- Job: close the left half of the hollow back of a grapple tine above its tooth, and brace the tooth sideways.
- Datum: upper end of the side plate's rear edge, and the tine's mid-plane. "Out" is away from the load.
- Side plate: 12 mm thick, outer face 104 mm from the mid-plane. Its rear edge runs 240 mm down, leaning 3° inward.
- Rib: 15 mm thick, on the mid-plane, standing up to 105 mm out from that edge.
- Shell: convex face of radius 300 mm, its centre 306 mm in and 324 mm down.
- Tooth holder: 54 mm wide. Its top face lies 385 mm down, from 12 mm in to 55 mm out.
- Load: 3.2 kN sideways at the tooth's tip, 545 mm down.
- It digs in stone and scrap, and the hollow must not hold rainwater.
- 1,200 a year of this hand.

The plate has to join four neighbours that don't lie in one plane. I cut it by laser from 8 mm S355, which welds to all of them, though to the tooth holder's 42CrMo4 only with preheat, and roll only its lower end.

The flat part leans 48° from the outward direction and is 122.7 mm wide, which takes it from the side plate's edge to the rib's flank. At that slant to the rib, the plate takes a sideways push on the tooth mostly in its own plane.

190 mm down the edge the roll begins, on a line skewed 38° to that edge. An inner radius of 80 mm through 57° turns the plate in toward the tooth holder. Over the roll it narrows from 199 mm to a foot 10 mm wide, which is welded to the holder. Beside the shell the foot stays open, and water drains there.

The upper edge is a curve from the side plate to the rib, which it meets 165 mm down.

The part in CadQuery (millimetres):

```python
"""Left prow plate. Its origin lies 190 mm down the side plate's edge, where the roll begins, and 98.6 mm from the tine's mid-plane; y runs along the roll line toward the rib, and z out of the hollow from the plate's inner face."""

from math import cos, degrees, radians, sin
import cadquery as cq

TINE_HALF = 104
RIB_T = 15
PROW_T, PROW_ANGLE = 8, 48
PROW_EDGE = [(70, 80), 165]  # a point of the top edge (down, across), and how far down it meets the rib
PROW_ROLL_AT, PROW_ROLL_SKEW, PROW_ROLL_R = 190, 38, 80
PROW_ROWS = [(30, 46, 217), (36, 57, 215), (48, 102, 207), (66, 145, 197), (84, 178, 188)]  # round the roll; from, to. Its foot is welded on the tooth holder, and stays open beside the shell to drain


def way(angle):
    return cq.Vector(cos(radians(angle)), sin(radians(angle)))


PROW_FROM = TINE_HALF - PROW_T * cos(radians(PROW_ANGLE))
PROW_W = (PROW_FROM - RIB_T / 2) / sin(radians(PROW_ANGLE))


def rolled(rows, radius, thickness):
    """Plate that leaves x = 0 and curls toward -z on an inner radius; rows are (length round the middle, y from, y to)."""
    sections = []
    for s, y0, y1 in rows:
        angle = degrees(s / (radius + thickness / 2))
        plane = cq.Plane(
            origin=(0, 0, -radius),
            xDir=(0, 1, 0),
            normal=(cos(radians(angle)), 0, -sin(radians(angle))),
        )
        sections.append(
            cq.Workplane(plane)
            .center((y0 + y1) / 2, radius + thickness / 2)
            .rect(y1 - y0, 2 * thickness)
            .val()
        )
    ring = (
        cq.Workplane("XZ", origin=(0, 500, -radius))
        .circle(radius + thickness)
        .circle(radius)
        .extrude(1000)
    )
    return cq.Workplane(obj=cq.Solid.makeLoft(sections)).intersect(ring)


def prow_flat():
    """The flat part of a prow plate; its roll starts at x = 0."""
    down, across = way(90 - PROW_ROLL_SKEW), way(180 - PROW_ROLL_SKEW)
    top = down * -PROW_ROLL_AT
    edge = top + down * PROW_EDGE[0][0] + across * PROW_EDGE[0][1]
    meet = top + down * PROW_EDGE[1] + across * PROW_W
    return (
        cq.Workplane("XY")
        .moveTo(top.x, top.y)
        .threePointArc((edge.x, edge.y), (meet.x, meet.y))
        .lineTo(0, PROW_W / across.y)
        .lineTo(0, 0)
        .close()
    )


def prow_rows():
    return [(0, 0, PROW_W / sin(radians(PROW_ROLL_SKEW))), *PROW_ROWS]


rows = prow_rows()
part = prow_flat().extrude(PROW_T)
for a, b in zip(rows, rows[1:]):
    part = part.union(rolled([[p + (q - p) * k / 4 for p, q in zip(a, b)] for k in range(5)], PROW_ROLL_R, PROW_T))

result = part
```
